- Outer support of the pin on which a mobile robot's sprung drive-wheel arm swings, 3 degrees each way.
- Datum: the pin's axis, level and across the robot. The pin is 12 mm.
- The pin's inner support is a 5 mm steel plate. Its face is 36 mm from this part's inner face; the arm with its bushes fills 35 of that.
- The steel floor plate of the welded chassis has its top 18 mm below the axis.
- A caster's seat begins 28 mm behind the axis. A clip 18.5 mm across sits on the pin outside this part.
- Load when the tyre skids sideways: 1,200 N across the pin, and 200 N along it, outward.
- The two supports must be in line within the pin's 0.05 mm of play.
- Dry hall; 80 a year.

Being in line matters more than strength here. I cut the lug from 5 mm S235, weld it to the floor plate, and only then drill and ream its 12 mm hole together with the one in the inner plate. That puts the hole right wherever welding pulls the lug, but not the gap: the arm has only 36 - 35 = 1 mm to spare, and jams if the lug leans in by more. So I clamp a 36 mm spacer between the two plates while welding, and straighten the lug before reaming if the 35 mm no longer pass freely once it is cold.

The foot is 48 mm long, which stays 4 mm clear of the caster's seat. The sides lean in to a rounded top 16 mm above the axis, which leaves 10 mm of steel over the hole.

Beside the hole 27.5 x 5 mm remain, so 1,200 N gives 9 MPa. The outward push bends the plate at its foot: 200 x 18 / 200 mm³ = 18 MPa. Both are far below the steel's 235, so the lug needs no rib, and the clip has a flat face to run against.

The part in OpenSCAD (millimetres):

```openscad
// Pivot lug.

$fn = 96;

PLATE = 5;
FLOOR_Z = 25;
FLOOR_TOP = FLOOR_Z + PLATE;
PIVOT_Z = 48;
PIVOT_D = 12;

BASE_W = 48;
TOP_W = 32;
TOP = 16;
CORNER_R = 12;

BOTTOM = FLOOR_TOP - PIVOT_Z;

// Outline with sloping sides, sharp at the foot and rounded at the top.
module profile() {
    turn = atan2(TOP - BOTTOM, (BASE_W - TOP_W) / 2);
    corner_x = TOP_W / 2 - CORNER_R * tan(turn / 2);

    hull() {
        polygon([
            [-BASE_W / 2, BOTTOM],
            [BASE_W / 2, BOTTOM],
            [0, TOP]
        ]);
        for (side = [-1, 1])
            translate([side * corner_x, TOP - CORNER_R])
                circle(r = CORNER_R);
    }
}

rotate([90, 0, 0])
    linear_extrude(height = PLATE)
        difference() {
            profile();
            circle(d = PIVOT_D);
        }
```
